Between each pair of rollers in a crossed roller bearing sits one of these, 150,000 a year in all, to stop the rollers rubbing on each other. There are thirty rollers, 5 mm in diameter and 4.8 mm long, on a 62 mm circle, each crossed at about 90 degrees to the last. Taking the midpoint of the shortest line between two neighbouring axes as datum, each axis lies 3.22 mm away, and the datum itself lies 0.5 mm inside the roller circle. The raceway around is a square tunnel, 5 mm between opposite flanks, with its corners pointing inward, outward, up and down. The spacer only pushes and slides, in grease, at 25 rpm of the bearing on average. It can go in either way round, and heat and damp must not jam the train.

At 150,000 a year a small mould pays, and PA6 slides well on greased steel. Each end is hollowed to 5.04 mm for its roller, and the two hollows are crossed like the rollers, so the spacer cannot turn.

The web between them is 1.4 mm. The room is 6.445 − 5 = 1.445 mm, so thirty spacers leave about 1.35 mm round the train. Swelling of some 1.5% on 42 mm of web would take up 0.63 mm.

The body is 4.1 mm across. Sitting 0.5 mm inward, it keeps 2.5 − 2.05 − 0.36 = 0.09 mm from the inner flanks at its waist. The mould parts at the waist, with 2 degrees of draft each way. The gate lies there too, at 45 degrees to both rollers' axes, so its scar faces a corner of the tunnel whichever way the spacer goes in. A 1.5 mm hole holds grease.

CAD program (CadQuery, mm):

```python
"""Roller spacer."""

import math
import cadquery as cq

FIT = 0.02  # a hollow face's radius is this much larger than its roller's
ROLLER_D = 5
SPACER_D, SPACER_L, SPACER_HOLE, SPACER_DRAFT = 4.1, 2.7, 1.5, 2
SPACER_WEB = 1.4  # leaves 1.4 round the train, twice what heat and damp take up; the last spacers are picked by size to set this, all drawn alike
SPACER_CUP_D = ROLLER_D + 2 * FIT
SPACER_GATE_ANGLE = 45  # from both rollers' axes: whichever way a spacer is put in, its gate's scar faces a corner of the raceway and clears the flanks


def half_section(*corners):
    """Sketch of a turned shape from (diameter, height) corners."""
    return cq.Workplane("XZ").polyline([(d / 2, z) for d, z in corners]).close()


# Its axis z lies along the raceway, and its gate on +x. The two hollow faces are crossed like the rollers; the hole holds grease.
end_r = SPACER_D / 2 - SPACER_L / 2 * math.tan(math.radians(SPACER_DRAFT))
spacer = half_section(
    (SPACER_HOLE, -SPACER_L / 2),
    (2 * end_r, -SPACER_L / 2),
    (SPACER_D, 0),
    (2 * end_r, SPACER_L / 2),
    (SPACER_HOLE, SPACER_L / 2),
).revolve(360, (0, 0, 0), (0, 1, 0))
for side, plane in ((1, "XZ"), (-1, "YZ")):
    cup = (
        cq.Workplane(plane)
        .center(0, side * (SPACER_WEB + SPACER_CUP_D) / 2)
        .circle(SPACER_CUP_D / 2)
        .extrude(SPACER_D, both=True)
        .rotate((0, 0, 0), (0, 0, 1), SPACER_GATE_ANGLE)
    )
    spacer = spacer.cut(cup)

result = spacer
```
